An acrylic dome closes the front of an underwater camera housing, and its flange must be pressed evenly onto two O-rings. Design the piece that spreads the screws' load over that flange.

Datum is the flange's front face, on the dome's axis. The flange is 200 mm across and 6 mm thick, and the dome rises from it at 160 mm diameter. Eight M3 x 16 button-head screws, heads 1.65 mm high, stand on a 188 mm circle, the first at 22.5 degrees. The O-rings are to be squeezed by 0.5 mm; allow 2.1 kN in all.

A ring nut with a 204.6 mm bore must pass over your piece. The camera looks sideways from a point 6 mm in front of the datum, so nothing may stand higher than that. Sea water to 50 m, which presses the dome inward. Ten a year.

Acrylic cracks under small screw heads, so a continuous flat ring takes them. It is cut by laser from 5052 sheet, which stands sea water well, and anodised. The screw holes are drilled in a jig.

Outside it matches the flange at 200 mm, which the ring nut clears. The 161 mm bore leaves 0.5 mm round the dome. That makes a band 19.5 mm wide.

Thickness is the real choice. The screws are 72 mm apart, and 2.1 kN round the circle is about 3.5 N/mm. Taken as a beam fixed at the screws, a 4 mm ring sags 0.03 mm between them, little beside the 0.5 mm squeeze. At 2 mm it would sag eight times as much, about half the squeeze. Going thicker costs view: 4 mm and a 1.65 mm head come to 5.65 mm, just under the 6 mm limit.

CAD program (CadQuery, mm):

```python
"""Dome ring. Spreads the screws' load on the dome's flange, which squeezes the two face O-rings."""

from math import cos, radians, sin
import cadquery as cq

CLEAR = {2: 2.4, 2.5: 2.7, 3: 3.4, 4: 4.5, 5: 5.5, 6: 6.6}
DOME_R = 80
DOME_FLANGE_D = 200
DOME_RING_T = 4
DOME_RING_BORE = 2 * DOME_R + 1
DOME_SCREW_R = 94
DOME_SCREW_COUNT = 8


def polar(r, angle):
    return r * cos(radians(angle)), r * sin(radians(angle))


DOME_SCREWS = [polar(DOME_SCREW_R, 360 * (k + 0.5) / DOME_SCREW_COUNT) for k in range(DOME_SCREW_COUNT)]

ring = (
    cq.Workplane("XY")
    .circle(DOME_FLANGE_D / 2)
    .circle(DOME_RING_BORE / 2)
    .pushPoints(DOME_SCREWS)
    .circle(CLEAR[3] / 2)
    .extrude(DOME_RING_T)
)

result = ring
```
